- This part ends a vertical aluminium tube and carries the frame that hangs below it.
- Datum: the tube's axis, x along its wide side.
- Tube: 250 x 150 mm, 12 mm wall, welded to the upper face.
- Frame: two steel pads, each 44 mm wide in x and 228 mm long, centred at x = -158 and +158. They can be drilled and tapped. Between them the frame's tubes lie 15 mm below the pads' tops.
- The pads' tops are in one plane; the frame must hang square to the tube and return to the same place after removal.
- Load: about 300 kg hanging, and 1.2 kN m of tilt about x.
- Damp air; 20 needed a year.

Welding aluminium pulls it out of flat, yet the frame must hang square. So the flange is laser-cut from 20 mm 6061 plate, welded on, and only then milled: a 50 mm strip under each end loses 5 mm, square to the tube. The middle stays 20 mm thick and clears the frame's tubes by 10 mm.

At 360 x 190 mm it leaves a 20 mm ledge for the weld along the tube's long sides, and room at the ends for six M10 screws, three over each pad. Tilting about its edge, 1.2 kN m puts about 2.7 kN on the most loaded screw. On average, tilt and weight together bend the 15 mm strip at each end to about 26 MPa.

A 6 mm pin hole at each end brings the frame back to its place. A 190 x 90 mm window takes out about 0.9 kg. The flange is painted with the tube.

The part in CadQuery (millimetres):

```python
"""Ram flange."""

import cadquery as cq

CLEAR = {3: 3.4, 4: 4.5, 5: 5.5, 6: 6.6, 8: 9, 10: 11, 12: 13.5, 16: 17.5, 20: 22, 45: 46}
PIN_D = 6
SEAT_STOCK = 5  # milled off under each end after welding
FLANGE_L, FLANGE_W, FLANGE_T = 360, 190, 15
FLANGE_WINDOW, FLANGE_SEAT = (190, 90), 50  # a seat is milled under each end
FLANGE_X = 158
FLANGE_HOLES = [(x, y) for x in (-FLANGE_X, FLANGE_X) for y in (-55, 0, 55)]
FLANGE_PINS = [(-FLANGE_X, 27), (FLANGE_X, 27)]

stock = cq.Workplane("XY").workplane(offset=-SEAT_STOCK)

window = stock.rect(*FLANGE_WINDOW).extrude(SEAT_STOCK + FLANGE_T).edges("|Z").fillet(20)

seat_x = (FLANGE_L - FLANGE_SEAT) / 2
seats = (
    stock.pushPoints([(-seat_x, 0), (seat_x, 0)])
    .rect(FLANGE_SEAT, FLANGE_W)
    .extrude(SEAT_STOCK)
)

flange = (
    stock.rect(FLANGE_L, FLANGE_W)
    .extrude(SEAT_STOCK + FLANGE_T)
    .edges("|Z")
    .fillet(8)
    .cut(window)
    .cut(seats)
    .faces(">Z")
    .workplane(origin=(0, 0, 0))
    .pushPoints(FLANGE_HOLES)
    .hole(CLEAR[10])
    .faces(">Z")
    .workplane(origin=(0, 0, 0))
    .pushPoints(FLANGE_PINS)
    .hole(PIN_D)
)

result = flange
```
